- What it does: keeps the top of a sliding finger bar in its guide, and lets a carer free the bar by hand.
- Position x is measured outward from the swing axis.
- Root: clamped by two 3.2 mm rivets at x = 21 and 33 against a spacer that ends at x = 37. The yoke's edge is at x = 15.
- Bar top: 2 mm thick and 16 mm wide, sliding behind this part between x = 37 and 73.
- The catch is a separate rivet, set in this part: 4 mm shank, with a swollen end 6 mm across and 2 mm high toward the bar. It must stop the bar at x = 73.
- In use the bar presses forward with up to 11 N at x = 65.
- Release must be possible with a finger, at any time, many times a week.
- Damp hands; 60 a year.

One leaf can be guide, spring and handle. It has to be stiff against the bar yet easy for a finger. The spacer lies behind it, so a forward load lifts it off the spacer's end, and it bends from the rivet at x = 33. At 14 x 1 mm, 11 N at x = 65 moves it by 11 x 32³ / (3 x 193,000 x 1.17) = 0.5 mm. Lifting the 2 mm catch clear takes about 11 N at the tip, 60 mm from that rivet. At the rivet's hole 10.7 mm of the width is left, which this bends to 11 x 60 / 1.78 = 370 MPa. Hard 301 strip takes that again and again, and needs no coating against damp hands.

The catch's hole is at x = 76, so that the near side of its 6 mm end stands at 73. Beyond x = 85 the last 10 mm flare forward by 35 degrees, as a lip to pull. The flare's inside radius is 4 mm, four times the thickness, since hard strip cracks in a tight bend. The lip's corners are rounded to 4 mm. The blank is laser cut and bent once.

The part in CadQuery (millimetres):

```python
"""Latch. A leaf that is pulled forward by its flared end to let the finger bar's top past the catch."""

from math import cos, radians, sin, tan
import cadquery as cq

RIVET_HOLE = 3.3
YOKE_BACK = 45
SLOT = 2.5  # thickness of the spacer
GUIDE_Y = YOKE_BACK - SLOT  # back of the latch
GUIDE_W = 14
LATCH_RIVETS = (21, 33)
LATCH_T = 1
LATCH_X0 = 15.5
LATCH_Y = GUIDE_Y - LATCH_T / 2
CATCH_X = 76
CATCH_HOLE = 4.1
FLARE_X, FLARE_L, FLARE, FLARE_R = 85, 10, 35, 4

half = LATCH_T / 2
angle = radians(FLARE)
miter = half * tan(angle / 2)
tip_x, tip_y = FLARE_X + FLARE_L * cos(angle), LATCH_Y - FLARE_L * sin(angle)
outer_bend = (FLARE_X + miter, LATCH_Y + half)
inner_bend = (FLARE_X - miter, LATCH_Y - half)

latch = (
    cq.Workplane("XY")
    .polyline(
        [
            (LATCH_X0, LATCH_Y + half),
            outer_bend,
            (tip_x + half * sin(angle), tip_y + half * cos(angle)),
            (tip_x - half * sin(angle), tip_y - half * cos(angle)),
            inner_bend,
            (LATCH_X0, LATCH_Y - half),
        ]
    )
    .close()
    .extrude(GUIDE_W / 2, both=True)
)

# rounded corners at the plain end and at the flared end
latch = latch.edges("|Y").fillet(2)
latch = latch.faces(">X").edges("not |Z").fillet(4)

# the bend
latch = latch.edges("|Z").edges(cq.selectors.NearestToPointSelector((*outer_bend, 0))).fillet(FLARE_R + LATCH_T)
latch = latch.edges("|Z").edges(cq.selectors.NearestToPointSelector((*inner_bend, 0))).fillet(FLARE_R)

latch = (
    latch.copyWorkplane(cq.Workplane("XZ", origin=(0, LATCH_Y - half, 0)))
    .pushPoints([(x, 0) for x in LATCH_RIVETS])
    .hole(RIVET_HOLE)
    .pushPoints([(CATCH_X, 0)])
    .hole(CATCH_HOLE)
)

result = latch
```
